The vertical shaft of a robot needs a fixed shoulder that ends its travel in both directions.

- Shaft: hardened steel, 16 mm outside, 11 mm bore. A ring groove 14 mm in diameter and 9.1 mm wide is ground in it for this purpose, about 11 mm below its upper end.
- A urethane ring, 28 mm outside, rides on the shaft on each side and bears on the shoulder's faces.
- In a full-speed overrun the force reaches about 4 kN along the shaft, up or down. The shoulder must not creep.
- All this moves inside a fixed tube of 34 mm bore and must not touch it.
- It is fitted with the shaft in place, from the side, using a hand key.
- Production is 1,000 robots a year, with one shoulder each.

A closed ring cannot pass over a 16 mm shaft into a 14 mm groove, so the shoulder is two halves. They are identical: each has a clearance hole with a head seat at one end and an M3 thread at the other. One program mills all 2,000.

The halves are C45, 9 mm high, with a 14 mm bore. They fill the groove with 0.1 mm of play. The load goes into the groove's sides, not into friction: a whole ring would bear on π/4 × (16² - 14²) = 47 mm², but the gaps between the halves take 3 mm² of that and the shaft's tracks about 6 mm². 4,000 N on the remaining 38 mm² is 105 MPa, about a third of C45's yield strength.

The outside is 30 mm, which backs the urethane rings out to their edges and leaves 2 mm to the tube. The screw heads reach a radius of 15.3 mm and still clear it by 1.7 mm. A 1.5 mm gap between the halves lets the two screws clamp them on the groove's floor.

The model, in build123d:

```python
"""Stop collar. One half: its own screw passes through one end, and the other half's screw goes into the other."""

from build123d import *

CLEAR = {3: 3.4, 4: 4.5, 5: 5.5, 6: 6.6, 8: 9}
COLLAR_D = 30
COLLAR_BORE = 14
COLLAR_HEIGHT = 9
COLLAR_SCREW = 11
COLLAR_SEAT = 4
COLLAR_NOTCH = 6.35
COLLAR_SLIT = 1.5
CUT = Mode.SUBTRACT


def add_pins(points, diameter, z0, z1, plane=Plane.XY, mode=Mode.ADD):
    with BuildSketch(plane.offset(z0)) as circles:
        with Locations(points):
            Circle(diameter / 2)
    extrude(circles.sketch, z1 - z0, dir=plane.z_dir, mode=mode)


def cut_holes(points, diameter, z0, z1, plane=Plane.XY):
    add_pins(points, diameter, z0, z1, plane, CUT)


def collar_outline():
    with BuildSketch() as half:
        Circle(COLLAR_D / 2)
        Circle(COLLAR_BORE / 2, mode=CUT)
        with Locations((0, COLLAR_SLIT / 2)):
            Rectangle(COLLAR_D, COLLAR_D, align=(Align.CENTER, Align.MIN), mode=Mode.INTERSECT)
    return half.face()


COLLAR_PLANE = Plane((COLLAR_SCREW, 0, COLLAR_HEIGHT / 2), (-1, 0, 0), (0, 1, 0))

with BuildPart() as collar:
    extrude(collar_outline(), COLLAR_HEIGHT, dir=(0, 0, 1))
    cut_holes([(2 * COLLAR_SCREW, 0)], 3, 0, COLLAR_D / 2, COLLAR_PLANE)
    cut_holes([(0, 0)], CLEAR[3], 0, COLLAR_SEAT, COLLAR_PLANE)
    with BuildSketch(COLLAR_PLANE.offset(COLLAR_SEAT)):
        SlotCenterPoint((-4, 0), (0, 0), COLLAR_NOTCH)
    extrude(amount=COLLAR_D / 2, mode=CUT)

result = collar.part
```
